Valves, gauge and sensors screw into the side of a stainless steam chamber whose wall is only 3 mm thick. Design the port that holds one of them. There are seven per autoclave, so 2,800 a year, and one stays free for a customer's own G1/4 sensor.

The chamber is 376 mm in outside diameter and has a 16 mm hole for each port. From its outer face outward lies a 20 mm insulating mat, cut away to 26 mm diameter round the port; the fitting's seal must sit clear of the mat.

Every fitting has a G1/4 male thread 12 mm long. A seal 2 mm thick and 20.6 mm in outside diameter lies under its hexagon. The safety valve has an 8 mm passage, which the port must not throttle.

The port meets steam at 134 °C and 0.255 MPa, water and ethanol, and is tested at 0.38 MPa. It must also take the torque of tightening a fitting.

A 3 mm wall holds little more than two turns of G1/4, so the thread needs its own length of metal. I turn the boss from stainless steel 304 bar, which welds to the chamber and stands steam. At 2,800 a year a lathe makes it quickly: spigot first, then face and thread from the other end.

The body is 24 mm in diameter and stands 24 mm out, so the seal's face is 4 mm clear of the mat. After its 0.5 mm chamfer that face is 23 mm wide and carries the whole 20.6 mm seal. About 5.4 mm of wall remains round the thread.

A fitting enters 12 - 2 = 10 mm, or 7.5 turns. The thread is 13 mm deep, so the fitting seats on its seal and not on the thread's end.

A spigot, 15.8 mm in diameter and 3 mm long, centres the boss in its hole and ends about flush inside. The 11.8 mm bore is the thread's drill size and wider than the safety valve's passage.

The model, in FreeCAD:

```python
"""Port boss. The seal's face is at z = 0 and z points away from the chamber, whose outer face is at z = -24."""

import FreeCAD as App
import Part
from FreeCAD import Vector

WALL = 3
G14 = 13.157
PORT_D = 16
BOSS_L = 24
BOSS_D = 24
CHAMFER = 0.5


def rod(d, start, end):
    """A cylinder between two heights on the z axis."""
    return Part.makeCylinder(d / 2, end - start, Vector(0, 0, start))


spigot = rod(PORT_D - 0.2, -BOSS_L - WALL, -BOSS_L)
boss = rod(BOSS_D, -BOSS_L, -CHAMFER)
rim = Part.makeCone(BOSS_D / 2, BOSS_D / 2 - CHAMFER, CHAMFER, Vector(0, 0, -CHAMFER))

part = boss.multiFuse([spigot, rim]).removeSplitter()
part = part.cut(rod(11.8, -BOSS_L - WALL, 0))
part = part.cut(rod(G14, -13, 0))  # G1/4

result = part.removeSplitter()
Part.show(result)
```
